- Rear bearing housing of a servo motor, IP64; 20,000 a year. Millimetres from front joint face and axis; places as radius/angle, anticlockwise from the right, seen from behind.
- Front: 96 square core, O-ring 83 x 1.5; four M5 screws entering 13, from 47.5/29°; two 4 mm pins entering 4.5, at 46.5/110° and 46.5/290°.
- Winding cover inside: 82.6 across, 15.5 high; its 7.6 duct runs back to 29 at 34.6/45°. A phase socket 15.6 wide rises through it to 20.5, from 28.2 to 36.7 above the axis, and is plugged through the connector's hole.
- M4 earth screw, driven from the front, at 33/150°.
- Bearing 35 x 11 at 14, 191 N radial; retaining plate with three M3, from 22/90°.
- Resolver flange 52 x 4 at 31; three M3 clamps from 29.2/-15°.
- Rear, at 51: cover with pilot 86 x 5, M4 at 46.4/74.5°, 47.5/151°, 47.5/241° and 47.5/331°.
- Top, 49 above the axis: connector at 14.5, spigot 18, M3 holes 22.6 apart; signal foot at 36.5, 28.5 right, spigot 20 x 9.5 with O-ring 20.5 x 1.5 under the foot, M3 holes 21.2 apart.

Many neighbours meet here on different faces, so one casting that holds them all in line beats a stack of plates. Die-cast A380 suits the yearly number, with one slide for the top.

A 3 mm web parts the winding's room from the resolver's, and the bearing's hub stands on it. The bearing load is small: 191 N / (35 x 11 mm) = 0.5 MPa. Bearing and resolver flange each stand 0.2 mm proud of their seats, so that plate and clamps press on them and not on the casting.

The front room is milled to 83.2 mm for its first 16.5 mm. This leaves 0.3 mm round the winding cover, much of which the casting's draft would otherwise take.

Both top pads lie at one height and are faced together. The M5 threads are 15 mm deep for 13 mm of screw. Pockets in the corners keep the walls thin beside the threads.

The model, in FreeCAD:

```python
"""Rear shield, built along z as seen from behind, with y up.

A station is a z, counted from the motor's mounting face: the front joint face lies at z = 96.
"""

import math
import FreeCAD as App
import Part
from FreeCAD import Vector

STACK_AT = 40
SHEET_T = 0.5
STATOR_SHEETS = 112  # nominal: the stack is built to its height, varnish included, within half a sheet, which a spring at the motor's front bearing takes up
SHIELD_AT = STACK_AT + STATOR_SHEETS * SHEET_T
COVER_AT = 147
SIDE = 96
AXIS_H = SIDE / 2
FLUTE_FLOOR = 30.5
FLUTE_R = 7
EDGE_R = 2.5
DRAFT = 1
STOCK = 0.5  # on cast faces that are machined
LEAD_IN = 0.5
FLOOR_R, BLEND_R = 0.5, 2
SCREW_PCD = 95
TIE_ANGLE = 29
FLANGE_SCREW_ANGLE = 90 - TIE_ANGLE
DOWEL_D = 4
DOWEL_DEPTH = 5
DOWEL_PILOT = 3.8
DOWEL_PCD, DOWEL_ANGLE = 93, 110
NIP = 0.2  # a clamped ring stands so far proud of its seat
PITCH = {2.5: 0.45, 3: 0.5, 4: 0.7, 5: 0.8, 6: 1}
COVER_BORE_D = 86
PILOT_L = 5
GROOVE_DEPTH = 1.2
STACK_GLAND_D = 86.6
ROOM_D, ROOM_END = 83.2, 112.5  # round the winding heads, as cast; the rear shield's draft is milled away up to this station, to clear the winding cover
WAY_R = 34.6
WAY_ANGLE = 45
WAY_D = 8
REAR_BEARING = (15, 35, 11)  # 6202-2RS
REAR_BEARING_AT = 110
REAR_BEARING_END = REAR_BEARING_AT + REAR_BEARING[2]
RESOLVER_AT = 127
RESOLVER_D = 52
RESOLVER_FLANGE_T = 4
CLAMP_AT = RESOLVER_AT + RESOLVER_FLANGE_T
CLAMP_FACE = CLAMP_AT - NIP
CLAMP_PCD, CLAMP_ANGLE = 58.4, -15
PARTING_AT, PARTING_STEP = 122, 0.2
SQUARE_END = 133
ROUND_D = 95.4
LUG_EDGE = 10  # each flat of the body runs on as a lug, from its flute to so far past its middle
GROOVE_R, GROOVE_AT, GROOVE_SUNK = 4, -9, 1.8  # along the lugs of both sides
WEB_AT = 119
REAR_HUB_D, REAR_LIP_D = 42, 30
HUB_FACE = REAR_BEARING_AT + NIP
CLAMP_PLATE_PCD = 44
EARTH_R, EARTH_ANGLE, EARTH_AT = 33, 150, 116.5
PAD_H = AXIS_H + 1
PAD_SIDE, PAD_CORNER_R = 28, 3
POWER_AT = 110.5
POWER_HOLES, POWER_WAY = 22.6, 18  # the screws stand so far apart that a driver passes the connector's elbow
MODULE_X = 28.5
MODULE_AT = 132.5
FOOT_HOLES = 21.2
FOOT_PILOT_D, FOOT_PILOT_L, FOOT_GLAND_D = 20, 9.5, 24.4


def polar(radius, angle):
    return (radius * math.cos(math.radians(angle)), radius * math.sin(math.radians(angle)))


def circle_of(pcd, count, start=0):
    return [polar(pcd / 2, start + 360 * k / count) for k in range(count)]


def square_of(pitch, x=0, y=0):
    return [(x + i * pitch / 2, y + j * pitch / 2) for i, j in ((1, 1), (-1, 1), (-1, -1), (1, -1))]


def turned(points, angle):
    c, s = polar(1, angle)
    return [(x * c - y * s, x * s + y * c, *rest) for x, y, *rest in points]


def lean(length, angle=DRAFT):
    return abs(length) * math.tan(math.radians(angle))


TIES = circle_of(SCREW_PCD, 4, TIE_ANGLE)
FLANGE_SCREWS = circle_of(SCREW_PCD, 4, FLANGE_SCREW_ANGLE)
DOWELS = circle_of(DOWEL_PCD, 2, DOWEL_ANGLE)
PLATE_SCREWS = circle_of(CLAMP_PLATE_PCD, 3, 90)
CLAMPS = circle_of(CLAMP_PCD, 3, CLAMP_ANGLE)
COVER_SCREWS = [polar(46.4, 74.5), *FLANGE_SCREWS[1:]]  # the upper one stands clear of the pedestal's core
EARTH = polar(EARTH_R, EARTH_ANGLE)
WAY = polar(WAY_R, WAY_ANGLE)
POWER_SCREWS = square_of(POWER_HOLES, 0, POWER_AT)  # x and station
FOOT_SCREWS = square_of(FOOT_HOLES, MODULE_X, MODULE_AT)
COVER_TIP = COVER_AT - PILOT_L
TAPPED = {"tie": 15, "plate": 7.5, "clamp": 8.5, "cover": 9, "pad": 6.5, "column": 7.5}  # depths of the blind threads


def outline(points, z=0):
    """A polygon's wire; a third number rounds that corner."""
    corners = []
    for k, (x, y, *radius) in enumerate(points):
        corner = Vector(x, y, z)
        if not radius:
            corners.append((corner, None, corner))
            continue
        r = radius[0]
        before, after = points[k - 1], points[(k + 1) % len(points)]
        back = (Vector(before[0], before[1], z) - corner).normalize()
        onward = (Vector(after[0], after[1], z) - corner).normalize()
        angle = back.getAngle(onward) / 2
        reach = r / math.tan(angle)
        middle = corner + (back + onward).normalize() * (r / math.sin(angle) - r)
        corners.append((corner + back * reach, middle, corner + onward * reach))
    edges = []
    for k, (first, middle, last) in enumerate(corners):
        if middle is not None:
            edges.append(Part.Arc(first, middle, last).toShape())
        edges.append(Part.LineSegment(last, corners[(k + 1) % len(corners)][0]).toShape())
    return Part.Wire(edges)


def shrunk(points, by):
    """The corners of an outline that is drawn in by so much all round."""
    count = len(points)
    area = sum(points[k - 1][0] * points[k][1] - points[k][0] * points[k - 1][1] for k in range(count))
    side = math.copysign(1, area)
    corners = []
    for k, (x, y, *radius) in enumerate(points):
        before, after = points[k - 1], points[(k + 1) % count]
        a = math.atan2(y - before[1], x - before[0])
        b = math.atan2(after[1] - y, after[0] - x)
        scale = side * by / (1 + math.cos(b - a))
        convex = side * math.copysign(1, math.sin(b - a))
        corners.append((x - (math.sin(a) + math.sin(b)) * scale, y + (math.cos(a) + math.cos(b)) * scale,
                        *[r - convex * by for r in radius]))
    return corners


def section(points, y=0):
    """A face that stands in the xz plane, or at some y, from points (x or radius, z)."""
    return Part.Face(outline(points, -y)).rotated(Vector(0, 0, 0), Vector(1, 0, 0), 90)


def revolved(*points):
    """A round feature, from half its section as (radius, z)."""
    return section(points).revolve(Vector(0, 0, 0), Vector(0, 0, 1), 360)


def tapered(points, start, end, angle=DRAFT):
    """An outline drawn from one height to another, narrowing by its draft."""
    return Part.makeLoft([outline(points, start), outline(shrunk(points, lean(end - start, angle)), end)], True, True)


def cored(core, floor):
    """A pocket's core, rounded where it forms the floor."""
    return core.makeFillet(FLOOR_R, [e for e in core.Edges if abs(e.CenterOfMass.z - floor) < 1e-3])


def pin(at, d, start, end, angle=2):
    """A drafted boss or core pin, d across at its start."""
    return Part.makeCone(d / 2, d / 2 - lean(end - start, angle), abs(end - start), Vector(at[0], at[1], start), Vector(0, 0, end - start))


def drill_depth(thread, depth):
    return depth + 2 * PITCH[thread]


def tapped(thread, depth):
    """A blind tapped hole that goes down from z = 0, with its run-out and the point of a 140 degree drill."""
    core, end = (thread - PITCH[thread]) / 2, drill_depth(thread, depth)
    return revolved((0, 0), (thread / 2, 0), (thread / 2, -depth), (core, -depth), (core, -end), (0, -end - lean(core, 20)))


def fluted(half=AXIS_H, inset=0):
    """Corners of the body's section."""
    half, floor = half - inset, FLUTE_FLOOR - inset
    corner = [(half, floor, EDGE_R - inset), (floor, floor, FLUTE_R + inset), (floor, half, EDGE_R - inset)]
    return [p for k in range(4) for p in turned(corner, 90 * k)]


def rounded_box(width, length, radius, x=0, y=0):
    return [(x + i * width / 2, y + j * length / 2, radius) for i, j in ((1, 1), (-1, 1), (-1, -1), (1, -1))]


def rear_body(start, end, inset=0, angle=0.75):
    """The round end of the motor, with a lug for each of the cover's screws."""
    half = AXIS_H - inset
    lug = [(30, -FLUTE_FLOOR + inset), (half, -FLUTE_FLOOR + inset, EDGE_R), (half, LUG_EDGE - 1, 2), (half - 4, LUG_EDGE + 3)]
    body = pin((0, 0), ROUND_D - 2 * inset, start, end, angle)
    for k in range(4):
        body = body.fuse(tapered(turned(lug, 90 * k), start, end, angle))
    body = body.fuse(pin(COVER_SCREWS[0], 2 * (4 - inset), start, end, angle))
    for side in (-1, 1):
        # the grooves widen as the body narrows
        body = body.cut(pin((side * (half + GROOVE_R - GROOVE_SUNK), side * GROOVE_AT), 2 * GROOVE_R, start, end, -angle))
    return body.removeSplitter()


def wedge_cores(mouth, floor, sides=(-1, 1), quarters=range(4)):
    """Pockets in a joint face, between the bore's wall and the flats, which keep the walls even beside the screws"""
    wedge = [(45.9, 12.8, 1), (42.5, 12.8, 1), (40.4, 18.3, 1), (45.9, 18.3, 1)]
    return [cored(tapered(turned([(x, side * y, r) for x, y, r in wedge], 90 * k), mouth, floor, 0.8), floor) for side in sides for k in quarters]


TOP = App.Placement(Vector(0, PAD_H, 0), App.Rotation(Vector(1, 0, 0), -90))  # the pads' face; its y is minus the station
PEDESTAL_FLOOR, SKIN = 24, 1.9


def pad_cores():
    """The ways down from the connector and from the module, and a pocket beside the pedestal"""
    beside = cored(tapered(rounded_box(7, 10, 1.5, MODULE_X - PAD_SIDE / 2 - 3.6, 2.2 - MODULE_AT), STOCK, -4, 3), -4)
    return [core.transformed(TOP.toMatrix()) for core in (pin((0, -POWER_AT), POWER_WAY - 2 * STOCK + 0.2, STOCK, -10), beside,
                                                          pin((MODULE_X, -MODULE_AT), FOOT_PILOT_D - 2 * STOCK, STOCK, PEDESTAL_FLOOR - PAD_H, 1.5))]


def corner_outline(inner, start, side, quarter, z, inset=0):
    """A corner of the section, from so far along its flat, outside a round wall."""
    r = 1.5
    wall, top = AXIS_H - SKIN - r, FLUTE_FLOOR - SKIN - r
    low = Vector(math.sqrt((inner + r) ** 2 - (start + r) ** 2), start + r, 0)
    high = Vector(math.sqrt((inner + r) ** 2 - top ** 2), top, 0)
    to_low, to_high = low * (1 / (inner + r)), high * (1 / (inner + r))
    down, right, up = Vector(0, -1, 0), Vector(1, 0, 0), Vector(0, 1, 0)

    def put(p):
        x, y = turned([(p.x, side * p.y)], 90 * quarter)[0]
        return Vector(x, y, z)

    arcs = []
    for centre, a, b in ((low, to_low * -1, down), (Vector(wall, start + r, 0), down, right), (Vector(wall, top, 0), right, up), (high, up, to_high * -1)):
        arcs.append([put(centre + d * (r - inset)) for d in (a, (a + b).normalize(), b)])
    edges = []
    for k, arc in enumerate(arcs):
        edges.append(Part.Arc(*arc).toShape())
        if k < 3:
            edges.append(Part.LineSegment(arc[2], arcs[k + 1][0]).toShape())
    middle = put((to_low + to_high).normalize() * (inner + inset))
    edges.append(Part.Arc(arcs[3][2], middle, arcs[0][0]).toShape())
    return Part.Wire(edges)


def corner_pocket(inner, start, side, quarter, mouth, floor, angle=0.8):
    """The core of the room in a corner of the section."""
    wires = [corner_outline(inner, start, side, quarter, mouth), corner_outline(inner, start, side, quarter, floor, lean(floor - mouth, angle))]
    return cored(Part.makeLoft(wires, True, True), floor)


def stack_side_cores():
    """The upper pocket ends short of the pedestal"""
    mouth, lead = SHIELD_AT - STOCK, SHIELD_AT + TAPPED["tie"]
    pins = [pin(p, 5 - PITCH[5] - 0.3, mouth, lead + 1, 1.5) for p in TIES] + [pin(p, DOWEL_PILOT - 0.4, mouth, lead - 2.5, DRAFT) for p in DOWELS]
    pockets = [corner_pocket(STACK_GLAND_D / 2 + 1.2, 15, -1, k, mouth, WEB_AT - 1 if k == 1 else SQUARE_END - 2) for k in range(4)]
    return pins + pockets + wedge_cores(mouth, WEB_AT - 1, [1], (0, 2))


def cover_side_cores():
    """For the cover's screws, and in the end of the square body behind the tie screws"""
    mouth, floor = COVER_AT + STOCK, WEB_AT - 3
    pins = [pin(p, 4 - PITCH[4] - 0.5, mouth, COVER_AT - TAPPED["cover"], DRAFT) for p in COVER_SCREWS]
    pockets = [corner_pocket(ROUND_D / 2, 21, 1, k, SQUARE_END, floor) for k in (1, 2, 3)]
    beside = rounded_box(AXIS_H - SKIN - MODULE_X - PAD_SIDE / 2, 7.6, 1.2, (AXIS_H - SKIN + MODULE_X + PAD_SIDE / 2) / 2, FLUTE_FLOOR - SKIN - 3.8)
    return pins + pockets + [cored(tapered(beside, SQUARE_END, floor + 1, 0.8), floor + 1)]


def pedestal_blend():
    """The cove round the pedestal's foot, on the flute's floor."""
    floor, side = FLUTE_FLOOR - PARTING_STEP - 0.15, PAD_SIDE - 0.3
    width = side + 2 * BLEND_R + 1.4
    block = Part.makeBox(width, width, 1, Vector(-width / 2, -width / 2, -1))
    block = block.fuse(Part.Face(outline(rounded_box(side, side, PAD_CORNER_R))).extrude(Vector(0, 0, 5))).removeSplitter()
    reach = side / 2 + 0.1
    foot = [e for e in block.Edges if abs(e.CenterOfMass.z) < 1e-3 and abs(e.CenterOfMass.x) < reach and abs(e.CenterOfMass.y) < reach]
    block = block.makeFillet(BLEND_R + 0.5, foot)
    place = TOP * App.Placement(Vector(MODULE_X, -MODULE_AT, floor - PAD_H), App.Rotation())
    return block.transformed(place.toMatrix()).cut(Part.makeBox(200, 200, 50, Vector(-100, -100, SQUARE_END)))


def cast_rear_shield():
    front, rear, top = SHIELD_AT - STOCK, COVER_AT + STOCK, PAD_H + STOCK
    bore, hub, seat = COVER_BORE_D / 2 - STOCK + 0.1, REAR_HUB_D / 2, REAR_BEARING[1] / 2 - STOCK
    ring, nose, boss = RESOLVER_D / 2, HUB_FACE - STOCK, CLAMP_FACE + STOCK
    half, slope = PAD_SIDE / 2, lean(MODULE_AT + PAD_SIDE / 2 - PARTING_AT)
    body = tapered(fluted(), PARTING_AT, front, 0.75)
    body = body.fuse(tapered(fluted(inset=PARTING_STEP), PARTING_AT, SQUARE_END, 0.75))
    body = body.fuse(rear_body(PARTING_AT, rear, PARTING_STEP)).removeSplitter()
    # the connector's pad and the module's pedestal
    plan = [(-half, front + 0.6, 2), (half + 1, front + 0.6, 2), (half + 1.4, PARTING_AT), (half + 1, POWER_AT + half + 0.5), (-half - 0.3, POWER_AT + half + 0.5, 2), (-half - 0.4, PARTING_AT)]
    body = body.fuse(section(plan, top).extrude(Vector(0, -4, 0))).removeSplitter()
    plan = [(-half, -half, PAD_CORNER_R), (half, -half, PAD_CORNER_R), (half + 0.05, PARTING_AT - MODULE_AT), (half - slope, half, PAD_CORNER_R), (slope - half, half, PAD_CORNER_R), (-half - 0.05, PARTING_AT - MODULE_AT)]
    plan = [(MODULE_X + x, MODULE_AT + z, *rest) for x, z, *rest in plan]
    body = body.fuse(section(plan, top).extrude(Vector(0, 17 - top, 0))).removeSplitter()
    body = body.fuse(pedestal_blend()).removeSplitter()
    # the winding's room with the bearing's hub, and the resolver's room with its seat
    body = body.cut(revolved((0, front), (ROOM_D / 2, front), (ROOM_D / 2 - 0.4, WEB_AT, 1.5), (hub + 0.4, WEB_AT, 1.5), (hub, nose), (seat, nose), (seat - 0.2, REAR_BEARING_END - STOCK),
                             (REAR_LIP_D / 2 - 0.2, REAR_BEARING_END - STOCK), (REAR_LIP_D / 2 - 0.3, PARTING_AT), (0, PARTING_AT)))
    body = body.cut(revolved((0, rear), (bore, rear), (bore - 0.5, PARTING_AT, 1.5), (ring + 3.3, PARTING_AT, 1), (ring + 2.9, boss), (ring - STOCK, boss),
                             (ring - STOCK - 0.2, RESOLVER_AT + STOCK), (ring - 1.8, RESOLVER_AT + STOCK), (ring - 2, PARTING_AT + 2, 1), (REAR_LIP_D / 2 - 0.2, PARTING_AT + 2),
                             (REAR_LIP_D / 2 - 0.3, PARTING_AT), (0, PARTING_AT)))
    bosses = [pin(p, 7.6, WEB_AT + 1, nose) for p in PLATE_SCREWS]
    bosses.append(pin(EARTH, 9.4, WEB_AT + 1, EARTH_AT, 3))
    bosses += [pin(p, 7.4, PARTING_AT - 1, boss) for p in CLAMPS]
    for b in bosses:
        body = body.fuse(b)
    body = body.removeSplitter()
    for core in pad_cores() + stack_side_cores() + cover_side_cores():
        body = body.cut(core)
    return body.removeSplitter()


bore, gland, seat, ring = COVER_BORE_D / 2, STACK_GLAND_D / 2, REAR_BEARING[1] / 2, RESOLVER_D / 2
cuts = [
    revolved((0, 90), (70, 90), (70, SHIELD_AT), (gland, SHIELD_AT), (gland, SHIELD_AT + GROOVE_DEPTH), (gland - 3, SHIELD_AT + GROOVE_DEPTH), (gland - 3, HUB_FACE),
             (seat + LEAD_IN, HUB_FACE), (seat, HUB_FACE + LEAD_IN), (seat, REAR_BEARING_END), (0, REAR_BEARING_END)),
    revolved((0, 155), (70, 155), (70, COVER_AT), (bore + LEAD_IN, COVER_AT), (bore, COVER_AT - 1), (bore, COVER_TIP - 1), (0, COVER_TIP - 1)),
    revolved((ROOM_D / 2 - 2, SHIELD_AT), (ROOM_D / 2, SHIELD_AT), (ROOM_D / 2, ROOM_END), (ROOM_D / 2 - 2, ROOM_END)),
    Part.makeCylinder(ring, RESOLVER_FLANGE_T + 1, Vector(0, 0, RESOLVER_AT)),
    Part.makeCylinder(ring + 3.5, 1, Vector(0, 0, CLAMP_FACE)),
]
for x, y in CLAMPS:
    cuts.append(Part.makeCylinder(4.5, 1, Vector(x, y, CLAMP_FACE)))
    cuts.append(tapped(3, TAPPED["clamp"]).translated(Vector(x, y, CLAMP_FACE)))
for x, y in COVER_SCREWS:
    cuts.append(tapped(4, TAPPED["cover"]).translated(Vector(x, y, COVER_AT)))
for thread, depth, places, z in ((5, TAPPED["tie"], TIES, SHIELD_AT), (3, TAPPED["plate"], PLATE_SCREWS, HUB_FACE)):
    for x, y in places:
        cuts.append(tapped(thread, depth).rotated(Vector(0, 0, 0), Vector(1, 0, 0), 180).translated(Vector(x, y, z)))
for x, y in DOWELS:
    cuts.append(Part.makeCylinder(DOWEL_D / 2, DOWEL_DEPTH, Vector(x, y, SHIELD_AT)))
    cuts.append(Part.makeCylinder(DOWEL_PILOT / 2, DOWEL_DEPTH + 1.5, Vector(x, y, SHIELD_AT)))
for (x, y), d in ((EARTH, 4), (WAY, WAY_D)):
    cuts.append(Part.makeCylinder(d / 2, 9, Vector(x, y, EARTH_AT)))

# the pads: faced, bored and tapped from above
DOWN = Vector(0, 0, -1)
pads = [
    Part.makeBox(120, 120, 5, Vector(-60, -MODULE_AT - 60, 0)),
    Part.makeCylinder(POWER_WAY / 2, 10, Vector(0, -POWER_AT, 0), DOWN),
    Part.makeCylinder(FOOT_PILOT_D / 2, FOOT_PILOT_L + 1, Vector(MODULE_X, -MODULE_AT, 0), DOWN),
    Part.makeCylinder(FOOT_GLAND_D / 2, GROOVE_DEPTH, Vector(MODULE_X, -MODULE_AT, 0), DOWN),
]
pads += [tapped(3, TAPPED["pad"]).translated(Vector(x, -z, 0)) for x, z in POWER_SCREWS + FOOT_SCREWS]
cuts += [tool.transformed(TOP.toMatrix()) for tool in pads]

part = cast_rear_shield()
for tool in cuts:
    part = part.cut(tool)

result = part.removeSplitter()
Part.show(result)
```
